One end of a circuit breaker's opening spring needs a fixed anchor on the inside of the left side wall, which is 3 mm mild steel and is zinc plated afterwards.

Measured from the wall's inner face, the spring's centre plane is 23 mm in. The spring is 26 mm outside, with 3.5 mm wire, and its hook is bent for an 8 mm pin. It pulls square to the stud with 170 N when the poles are open and 420 N when they are closed, and jerks as they fly open. The hook must stay in its plane and must not slip off.

The anchor stays in place for the life of the breaker, 3,000 operations. Quantity: 1,500 a year.

This is a short cantilever: 420 N x 23 mm = 9.7 N m at the wall. If the 8 mm spigot carried all of that alone, it would see 9,660 / 50.3 = 192 MPa, below the 235 MPa of S235. In fact a 14 mm shoulder also bears on the wall and shares the moment.

S235 welds without preheating. The spigot is as long as the wall is thick, with a 1.5 mm bevel at its end for the weld bead, and the stud is plated together with the wall.

The shoulder runs 20 mm inward. Then comes an 8 mm neck, 6 mm wide and centred on the spring's plane, which leaves the 3.5 mm hook room to settle. An 11 mm head, 2 mm thick, keeps the hook on. Everything is turned in one setting from bar.

CAD program (build123d, mm):

```python
"""Opening spring stud."""

from build123d import *

SHEET = 3
WELD_BEVEL = 1.5
SIDE_X = 134  # inner face
OPENING_SPRING_X = -111


def outline(*corners):
    """A polygon; a third number rounds that corner."""
    if sum(a[0] * b[1] - a[1] * b[0] for a, b in zip(corners, corners[1:] + corners[:1])) < 0:
        corners = corners[::-1]
    with BuildSketch() as sketch:
        Polygon(*[c[:2] for c in corners], align=None)
        for radius in sorted({c[2] for c in corners if len(c) > 2}):
            fillet([sketch.vertices().sort_by_distance((*c[:2], 0))[0] for c in corners if c[2:] == (radius,)], radius)
    return sketch.sketch


def turned(start, *steps, bore=0, lead=0.3, welded=False):
    """A round piece along z from start; each step is a diameter and where it ends. Both ends are chamfered, a welded start deeply, for the bead."""
    corners, z, bevel = [], start, WELD_BEVEL if welded else lead
    for d, end in steps:
        corners += [(d / 2, z), (d / 2, end)]
        z = end
    (first, _), (last, _) = corners[0], corners[-1]
    corners = [(bore / 2, start), (first - bevel, start), (first, start + bevel), *corners[1:-1], (last, z - lead), (last - lead, z), (bore / 2, z)]
    revolve(Plane.XZ * outline(*corners), Axis.Z)


with BuildPart() as part:
    turned(-SHEET, (8, 0), (14, SIDE_X + OPENING_SPRING_X - 3), (8, SIDE_X + OPENING_SPRING_X + 3), (11, SIDE_X + OPENING_SPRING_X + 5), welded=True)

result = part.part
```
